- Job: carry the radio receiver of a 1/14 dump truck above the speed controllers and the slew motor, under the hood.
- Stands on four M3 threaded posts, 20 mm high. Datum is the first post; the others are at (45, 0), (0, 78.5) and (45, 78.5).
- Receiver: 33 x 47 x 15 mm, 15 g, centred at (22.5, 33) with its 47 mm side along the second axis. A hook-and-loop strap 16 wide and 0.8 thick goes round it, across the 33 mm side.
- Neighbours: electronics case at -7 and oil tank at 83.2 on the second axis; leads run up past 49 on the first. The slew motor ends 4 mm below the post tops.
- Shaking from the tracks; some damp and dust.
- 120 needed each year.

With 4 mm to the motor below, the tray should be flat underneath, so it has no folded edges. It is laser-cut from 1.5 mm aluminium 5052, anodised black. For a 15 g receiver between four posts that is stiff enough, and light.

The plate is 52 x 87 mm with 3 mm corners. It reaches just past the posts and stays 1.2 mm or more away from the case and the tank. Four 3.4 mm holes fit the M3 posts.

Two slots of 19 x 2 mm lie 34.2 mm apart, centre to centre, one at each long side of the receiver. Their inner edges sit 0.4 mm under it, so the strap comes up tight against the case and the receiver can't slide sideways. Their length leaves 3 mm to thread the 16 mm strap.

CAD program (FreeCAD, mm):

```python
"""Receiver tray. The first post is at x = 24.5, y = -55; the underside lies on the post tops at z = 0."""

import FreeCAD as App
import Part
from FreeCAD import Vector

CLEAR = {1.6: 1.8, 2: 2.4, 2.5: 2.9, 3: 3.4, 4: 4.5, 6: 6.2}
PLATE = 1.5
TRAY_X = (21, 73)
TRAY_Y = (-60, 27)
TRAY_SCREWS = [(x, y) for x in (24.5, 69.5) for y in (-55, 23.5)]
RECEIVER = (47, -22)
RECEIVER_SIZE = (33, 47, 15)
STRAP_W = 16


def slot(x, y, length, width, height):
    """A round-ended slot along y, centred on (x, y), standing on z = 0."""
    r = width / 2
    h = length / 2 - r
    a, b = Vector(x + r, y + h, 0), Vector(x - r, y + h, 0)
    c, d = Vector(x - r, y - h, 0), Vector(x + r, y - h, 0)
    profile = Part.Wire([
        Part.Arc(a, Vector(x, y + h + r, 0), b).toShape(),
        Part.LineSegment(b, c).toShape(),
        Part.Arc(c, Vector(x, y - h - r, 0), d).toShape(),
        Part.LineSegment(d, a).toShape(),
    ])
    return Part.Face(profile).extrude(Vector(0, 0, height))


tray = Part.makeBox(TRAY_X[1] - TRAY_X[0], TRAY_Y[1] - TRAY_Y[0], PLATE, Vector(TRAY_X[0], TRAY_Y[0], 0))
corners = [e for e in tray.Edges if e.BoundBox.ZLength > PLATE / 2]
tray = tray.makeFillet(3, corners)

cutters = [Part.makeCylinder(CLEAR[3] / 2, PLATE, Vector(x, y, 0)) for x, y in TRAY_SCREWS]
cutters += [slot(RECEIVER[0] + s * (RECEIVER_SIZE[0] / 2 + 0.6), RECEIVER[1], STRAP_W + 3, 2, PLATE) for s in (-1, 1)]
for cutter in cutters:
    tray = tray.cut(cutter)

result = tray
Part.show(result)
```
